The shoe of a leg brace opens along the instep. Design the part of its upper that covers the inner side of the midfoot. Measure forward from the heel end of the sole, and up from the underside of the stiff footplate; mm.

- The heel piece ends at 91, the toe piece begins at 176.
- The last, as distance from the middle line to the inner side, and height: 39 and 141 at 81; 39 and 104 at 113; 41 and 70 at 145; 43 and 46 at 175.
- It is fixed under the footplate, where there is a gap of 2 above the layers below. The footplate ends at 162; a flexible piece of equal thickness follows.
- An outer half begins 1.5 beyond the middle line, above and below the foot.
- A 25 wide instep strap is sewn to it and pulls with 50 N.
- It bends at every step, against a sock and sweat.
- 50 a year.

It has to follow a doubly curved foot, bend at each step and take stitches. Leather does all three and can be drawn wet over the last without a mould. The gap under the footplate sets the thickness at 2 mm. Across the 25 mm strap, 50 N is then only 1 MPa.

The piece runs from 91 to 175 mm, which leaves 1 mm before the toe piece. At the bottom it turns under the footplate round a 1 mm inner radius and carries on to the middle line. That gives a wide glued seat instead of a narrow edge, and the strap's pull loads the glue mainly in shear. Above the foot it also ends at the middle line, 1.5 mm from the outer half, so the shoe can open there.

The rear of the upper edge is trimmed level, 107 mm above the footplate's underside. Trimming is done on the last, after drawing.

CAD program (CadQuery, mm):

```python
"""Inner vamp. X runs to the rear, Y up and Z to the outer side, from the middle line.
The heel end of the sole is at x = 47, the footplate's underside at y = -83."""

import math
import cadquery as cq

ANKLE_H = 99
LEATHER = 2
STIRRUP_T = 4
TREAD = 2
MIDSOLE = 8
FEATHER, SHOE_OPENING = 1, (0, 1.5)  # the uppers are turned under the footplate round this radius; they meet there and along the instep
VAMP_ROWS = [(-34, -39, 39, 58), (-66, -39, 41, 21), (-98, -41, 44, -13), (-128, -43, 46, -37), (-154, -42, 43, -50), (-178, -35, 35, -58)]  # x, inner z, outer z, top
VAMP_REAR = -44
VAMP_FRONT = -128
VAMP_TOP = 24
STIRRUP_TOP = TREAD + MIDSOLE + STIRRUP_T - ANKLE_H
SOLE_TOP = STIRRUP_TOP + LEATHER
ALL = (-400, 400)


def polar(radius, angle):
    return radius * math.cos(math.radians(angle)), radius * math.sin(math.radians(angle))


def keep(body, x, y, z):
    """Trims the piece to a box."""
    box = cq.Workplane("XY").box(x[1] - x[0], y[1] - y[0], z[1] - z[0], centered=False)
    return body.intersect(box.translate((x[0], y[0], z[0])))


def slope_at(rows, k, column):
    before, after = rows[max(k - 1, 0)], rows[min(k + 1, len(rows) - 1)]
    return (after[column] - before[column]) / (after[0] - before[0])


def vamp_last(out):
    """The instep and the toes, so far outside the leather's inner face."""
    sections = []
    for k, (x, inner, outer, top) in enumerate(VAMP_ROWS):
        half = (outer - inner) / 2 + out * math.hypot(1, slope_at(VAMP_ROWS, k, 2))
        base = SOLE_TOP - 6
        high = top - base + out * math.hypot(1, slope_at(VAMP_ROWS, k, 3))
        arch = [(half * math.copysign(abs(c) ** 0.85, c), base + high * abs(s) ** 0.85) for c, s in (polar(1, 22.5 * step) for step in range(9))]
        plane = cq.Plane(origin=(x, 0, (inner + outer) / 2), xDir=(0, 0, -1), normal=(1, 0, 0))
        section = cq.Workplane(plane).spline(arch, tangents=[(0, 1), (0, -1)], scale=False).close()
        sections.append(section.val())
    return cq.Workplane(obj=cq.Solid.makeLoft(sections))


def soled(last, out):
    """The last with a flat bottom, on which the footplate lies."""
    shape = keep(last(out), ALL, (SOLE_TOP - out, 200), ALL)
    return shape.faces("<Y").edges("not %LINE").fillet(FEATHER + out)


def upper(last, x, top, z=ALL):
    """A piece of the shoe's upper, turned under the footplate and glued to it there."""
    return keep(soled(last, LEATHER), x, (-ANKLE_H, top), z).cut(soled(last, 0))


INNER_SIDE = (-100, SHOE_OPENING[0])

vamp = upper(vamp_last, (VAMP_FRONT, VAMP_REAR), VAMP_TOP, INNER_SIDE)

result = vamp
```
